- Clamps one gearmotor flat on the circuit board that forms a robot car's chassis, and keeps its wheel square.
- Datum: board top, on the axle line; x runs outward from the car's middle.
- Motor: 12 wide, 10 high. The gearbox face is at x = 33.7. Its open gearbox has plates 0 to 1.0, 5.2 to 5.9 and 8.2 to 9.0 behind the face; the can follows, to x = 9.7.
- Board holes: 2.4 mm at x = 27 and 2.0 mm at x = 22.6, each 10.6 either side of the axle.
- The board is 1.6 thick; 2.2 x 6.5 tapping screws come up through it from below.
- A pillar stands 13.8 behind the axle; the wheel's boss begins at x = 34.9.
- Loads: 30 mN·m wheel torque, and 12 N upward at x = 43.75 when a hand leans on the car.
- The motor must stay in when the unit is handled before fitting.
- 6,000 a year.

The wheel load acts 10 mm outside the gearbox and tries to lever the motor up. With the can's far end on the board, the roof sees about 18 N. Levered about the saddle's inner edge, that puts about 17 N on each screw, which a thread formed in plastic carries easily. ABS moulds this shape in an open-and-shut tool.

The hood has 1.2 mm walls and is 13.2 long. Each ear has a 5.6 mm high boss with a 1.75 pilot, tied to the hood by a web. Pegs of 1.85 mm enter the 2.0 holes and set the saddle square.

Two ribs under the roof stand between the first two gearbox plates, 0.1 mm from each, and hold the motor along the axle. Two long ribs stand 0.2 into the motor's height, so the screws crush them and take out the play in height. Small ribs in the side walls grip by 0.05 each and keep the motor in during handling.

The model, in CadQuery:

```python
"""Motor saddle. Stands on z = 0; +x is toward the wheel. x = 0 is the line of the screws, 27 from the car's middle."""

import math
import cadquery as cq

CRUSH_D = 0.5
MOTOR_W = 12
MOTOR_H = 10
GEARBOX_L = 9
GEAR_PLATES = [(0, 1), (5.2, 5.9), (8.2, GEARBOX_L)]  # behind the face
MOTOR_X = 33.7  # the gearbox's face
SADDLE_X, SADDLE_L, SADDLE_WALL, SADDLE_PLAY = 27, 13.2, 1.2, 0.1
SADDLE_SCREW_Y, EAR_X, EAR_END, EAR_ROUND = 10.6, (-6, 2.8), 13.2, 1.5
SADDLE_BOSS_D, SADDLE_BOSS_H, SADDLE_PILOT_D, SADDLE_WEB = 4.6, 5.6, 1.75, 0.8  # for 2.2 tapping screws
PEG_X, PEG_HOLE_D, PEG_PLAY, PEG_L = -4.4, 2, 0.15, 1.4  # two pegs set the saddle, and with it the wheel, square on the board
SADDLE_RIB_W, SADDLE_RIB_L, SADDLE_RIB_H = 1.0, 6, 0.6
SADDLE_CRUSH, SADDLE_CRUSH_Y = 0.2, 4.8  # ribs under the roof, which the screws crush onto the gearbox's plates
SADDLE_GRIP, SADDLE_GRIP_D, SADDLE_GRIP_Z = 0.05, 0.8, (2.5, 4)  # ribs in the walls, with a lead-in between these heights, centre the motor and keep it in the saddle


def slope(degrees):
    return math.tan(math.radians(degrees))


def both_sides(half):
    """A closed outline from its +x half."""
    return [*half, *((-x, y) for x, y in reversed(half) if x)]


def saddle_tunnel():
    """The room for the gearmotor under the saddle."""
    half = (MOTOR_W + SADDLE_PLAY) / 2
    outline = both_sides([(half + MOTOR_H * slope(0.6), 0), (half, MOTOR_H)])
    return cq.Workplane("YZ").polyline(outline).close().extrude(SADDLE_L, both=True)


def saddle_hood():
    top, wide = MOTOR_H + SADDLE_WALL, MOTOR_W + SADDLE_PLAY + 2 * SADDLE_WALL
    return (
        cq.Workplane("XY")
        .rect(SADDLE_L, wide + 2 * top * slope(1))
        .workplane(offset=top)
        .rect(SADDLE_L - 2 * top * slope(2.1), wide)
        .loft(combine=True)
        .faces(">Z")
        .edges("|X")
        .fillet(1)
    )


hood, tunnel, face = saddle_hood(), saddle_tunnel(), MOTOR_X - SADDLE_X
screws = [(0, -SADDLE_SCREW_Y), (0, SADDLE_SCREW_Y)]

ear_outline = cq.Sketch().rect(EAR_X[1] - EAR_X[0], 2 * EAR_END).vertices().fillet(EAR_ROUND)
ears = cq.Workplane("XY", origin=(sum(EAR_X) / 2, 0, 0)).placeSketch(ear_outline).extrude(SADDLE_WALL, taper=1)

# a boss on each ear, tied to the hood by a web
bosses = (
    cq.Workplane("XY")
    .pushPoints(screws)
    .circle(SADDLE_BOSS_D / 2 + SADDLE_BOSS_H * slope(1))
    .extrude(SADDLE_BOSS_H, taper=1)
)
web = (
    cq.Workplane("XY")
    .rect(SADDLE_WEB + 2 * SADDLE_BOSS_H * slope(1), 2 * SADDLE_SCREW_Y)
    .extrude(SADDLE_BOSS_H - 1, taper=1)
)
saddle = hood.union(ears).union(bosses).union(web).cut(tunnel)

# two ribs stand between the gearbox's plates and hold it along the axle
ribs = (
    cq.Workplane("XY", origin=(0, 0, MOTOR_H))
    .pushPoints([
        (face - GEAR_PLATES[0][1] - SADDLE_PLAY - SADDLE_RIB_W / 2, 0),
        (face - GEAR_PLATES[1][0] + SADDLE_PLAY + SADDLE_RIB_W / 2, 0),
    ])
    .rect(SADDLE_RIB_W, SADDLE_RIB_L)
    .extrude(-SADDLE_RIB_H)
)
crush_z = MOTOR_H - SADDLE_CRUSH + CRUSH_D / 2
crush_ribs = (
    cq.Workplane("YZ")
    .pushPoints([(-SADDLE_CRUSH_Y, crush_z), (SADDLE_CRUSH_Y, crush_z)])
    .circle(CRUSH_D / 2)
    .extrude(SADDLE_L / 2 - SADDLE_WALL / 2, both=True)
)
saddle = saddle.union(ribs).union(crush_ribs)

low, high = SADDLE_GRIP_Z
grip = (
    cq.Workplane("XZ")
    .polyline([(0, low), (SADDLE_GRIP_D / 8, low), (SADDLE_GRIP_D / 2, high), (SADDLE_GRIP_D / 2, MOTOR_H), (0, MOTOR_H)])
    .close()
    .revolve(360, (0, 0, 0), (0, 1, 0))
)
for x in (PEG_X, face - sum(GEAR_PLATES[1]) / 2):
    for side in (1, -1):
        saddle = saddle.union(grip.translate((x, side * (MOTOR_W / 2 - SADDLE_GRIP + SADDLE_GRIP_D / 2), 0)))

pilots = cq.Workplane("XY").pushPoints(screws).circle(SADDLE_PILOT_D / 2).extrude(SADDLE_BOSS_H)
pegs = (
    cq.Workplane("XY")
    .pushPoints([(PEG_X, y) for _, y in screws])
    .circle((PEG_HOLE_D - PEG_PLAY) / 2)
    .extrude(-PEG_L)
)
saddle = saddle.cut(pilots).union(pegs).faces("<Z").edges().chamfer(0.3)

result = saddle
```
